- Two of these cross a delivery robot's chassis and carry its battery tray.
- Datum: middle of the bearer's top face.
- The ends meet the chassis rails, steel tubes 25 x 25 with 2 mm walls, whose inner faces are 157.5 mm either side of the datum. The tops are flush.
- The tray's flat sheet lies on the top face. Two M5 screws hold it, 125 mm either side of the datum on the centreline, and are driven from above. Nothing can be reached from below.
- Load: half of 28 kg at a 3 g bump, about 410 N spread along the length.
- Road spray and salt from below.
- 60 a year.

The load is small: 410 N x 315 mm / 8 = 16 N m, which stresses a 25 x 25 x 2 tube to 12 MPa. Strength therefore doesn't choose the section. Using the rails' own S355 tube does, because it makes the tops flush without packing and adds no second stock size.

Each piece is sawn square to 315 mm and welded between the rails. An M5 thread cut in a 2 mm wall would have only two and a half turns. So the top wall has two 7 mm holes for rivet nuts, which are set from above, the only side within reach. The bottom wall stays whole. During welding the open holes also let hot air out of the tube.

The part in build123d (millimetres):

```python
"""Battery bearer, drawn from the middle of the tube, 12.5 mm below the datum."""

import math
from functools import cache
from build123d import *

SIDES = (-1, 1)
RIVET_NUT_D = 7
SIDE = Plane.YZ  # sketches in y and z, drawn out toward +x
TUBE = 25
TUBE_WALL = 2
TUBE_CORNER = 1.5
RAIL_X = 170
STOP_SCREW_X = 125


def outline(points, plane=Plane.XY):
    """A sketch through points; a third number rounds that corner."""
    runs = []
    for before, here, after in zip([points[-1], *points], points, [*points[1:], points[0]]):
        p = Vector(*here[:2])
        if len(here) == 2:
            runs.append([p])
            continue
        a, b = (Vector(*before[:2]) - p).normalized(), (Vector(*after[:2]) - p).normalized()
        half = math.radians(a.get_angle(b)) / 2
        reach = here[2] / math.tan(half)
        runs.append([p + a * reach, p + (a + b).normalized() * (here[2] / math.sin(half) - here[2]), p + b * reach])
    with BuildSketch(plane) as sketch:
        with BuildLine():
            for run, following in zip(runs, [*runs[1:], runs[0]]):
                if len(run) == 3:
                    ThreePointArc(*run)
                if (following[0] - run[-1]).length > 1e-6:
                    Line(run[-1], following[0])
        make_face()
    return sketch.sketch


def holes(places, d, depth=12):
    """Holes that reach depth to either side of each place."""
    with Locations(*places):
        Hole(d / 2, depth)


def pad(w, h, r, plane=Plane.XY, centre=(0, 0)):
    return outline([(centre[0] + s * w / 2, centre[1] + t * h / 2, r) for s, t in ((-1, -1), (1, -1), (1, 1), (-1, 1))], plane)


def tube(plane, start, end, w=TUBE, h=TUBE, wall=TUBE_WALL):
    """A length of square tube along the plane's normal."""
    extrude(pad(w, h, TUBE_CORNER * wall, plane.offset(start)), end - start, dir=plane.z_dir)
    extrude(pad(w - 2 * wall, h - 2 * wall, (TUBE_CORNER - 1) * wall, plane.offset(start)), end - start, dir=plane.z_dir, mode=Mode.SUBTRACT)


CROSS_HALF = RAIL_X - TUBE / 2


@cache
def make_battery_bearer():
    with BuildPart() as bearer:
        tube(SIDE, -CROSS_HALF, CROSS_HALF)
        holes([(s * STOP_SCREW_X, 0, TUBE / 2) for s in SIDES], RIVET_NUT_D, 4)
    return bearer.part


result = make_battery_bearer()
```
